- What it does: gives finger and thumb a hold on a small split nut, and covers the nut's delicate springs.
- Distances are from the nut's rear face, forward.
- The nut's rear ring is 9.08 mm across with a fine straight knurl, 1.2 mm long. It must be held here against turning.
- Ahead of the ring the nut is 8.9 mm across up to 4.45, then narrows at 45° to 6.0 mm at 5.9.
- Further forward its two jaws grow to 6.4 mm. They are pushed through from behind at assembly, pinched shut. In use each swings out by 0.13 mm at 6 mm from the rear.
- Torque: 0.25 N·m, from oily fingers.
- The rear faces finish flush.
- Yearly need: 3,000.

Nothing here slides or springs, so the head is free-cutting steel 11SMnPb30, turned, knurled and bored in one chucking, then blackened.

It is 12.2 mm across, so 0.25 N·m takes about 20 N at finger and thumb. A diamond knurl of 36 teeth gives oily fingers a hold.

The 9.00 mm bore grips the 9.08 mm ring, whose knurl bites into the softer steel and carries the torque. A small chamfer leads the ring in. Ahead of the bore, a 45° shoulder follows the nut's own taper.

At the front, a thin lip closes the opening to 6.5 mm. The 6.4 mm jaws just pass it at assembly. Afterwards the 6.0 mm part behind them lies in the lip with 0.25 mm a side, enough for the 0.13 mm swing. The lip hides the springs and keeps larger chips off them. The front is domed outside.

The model, in CadQuery:

```python
"""Knurled head. Z runs rearward: the lip's front is at 10.1, the rear face at 16.2."""

import cadquery as cq
from math import cos, pi, radians, sin, tan

HEAD_D, HEAD_FROM, KNURL_FROM, HEAD_END, HEAD_TEETH = 12.2, 10.1, 11.9, 16.2, 36
HEAD_R, HEAD_CROWN, LIP_D, DOME_D, DOME_R = 0.9, 0.3, 7, 10.2, 4
HEAD_BORE, LIP_T = 6.5, 0.2  # the lip passes the shut jaws and hides their roots
RING_D = 9
KNURL_ANGLE, KNURL_STOCK = 120, 0.05  # diamond knurls, rolled to full points
EDGE = 0.3  # chamfers


def flare(small, large):
    """Both ends of a 45 degree step between two diameters, behind the head's lip."""
    return [(d / 2, HEAD_FROM + LIP_T + (d - small) / 2) for d in (small, large)]


def seat_profile():
    """Radius and height of the head's hollow, from its lead-in to its lip."""
    return [((RING_D + EDGE) / 2, HEAD_END), (RING_D / 2, HEAD_END - EDGE), *flare(HEAD_BORE, RING_D)[::-1]]


def knurl(d, teeth, start, end):
    """A drum of four-sided points, between grooves at 45 degrees, that reaches past both heights."""
    pitch = pi * d / teeth
    depth = pitch / 2 / tan(radians(KNURL_ANGLE / 2))
    columns, rows = range(2 * teeth), range(int(2 * start / pitch) - 1, int(2 * end / pitch) + 3)

    def corner(i, j):
        r = d / 2 if (i + j) % 2 else d / 2 - depth
        return cq.Vector(r * cos(pi * i / teeth), r * sin(pi * i / teeth), j * pitch / 2)

    points = [(i, j) for i in columns for j in rows if (i + j) % 2]
    flanks = [[(i, j), (i + a, j), (i, j + b)] for i, j in points for a in (1, -1) for b in (1, -1) if j + b in rows]
    ends = [[(i, j) for i in columns] for j in (rows[0], rows[-1])]
    faces = [
        cq.Face.makeFromWires(cq.Wire.makePolygon([corner(*c) for c in face], close=True))
        for face in flanks + ends
    ]
    return cq.Solid.makeSolid(cq.Shell.makeShell(faces))


def turned_head():
    rim = HEAD_D / 2 + KNURL_STOCK
    section = cq.Workplane("XZ").moveTo(LIP_D / 2, HEAD_FROM).radiusArc((DOME_D / 2, KNURL_FROM), -DOME_R)
    for point in [(rim, KNURL_FROM), (rim, HEAD_END - HEAD_CROWN), *seat_profile(), (HEAD_BORE / 2, HEAD_FROM)]:
        section = section.lineTo(*point)
    return (
        section.close()
        .revolve(360, (0, 0, 0), (0, 1, 0))
        .edges(cq.selectors.RadiusNthSelector(-1))
        .edges(">Z")
        .fillet(HEAD_R)
    )


result = turned_head().intersect(cq.Workplane(obj=knurl(HEAD_D, HEAD_TEETH, HEAD_FROM, HEAD_END)))
```
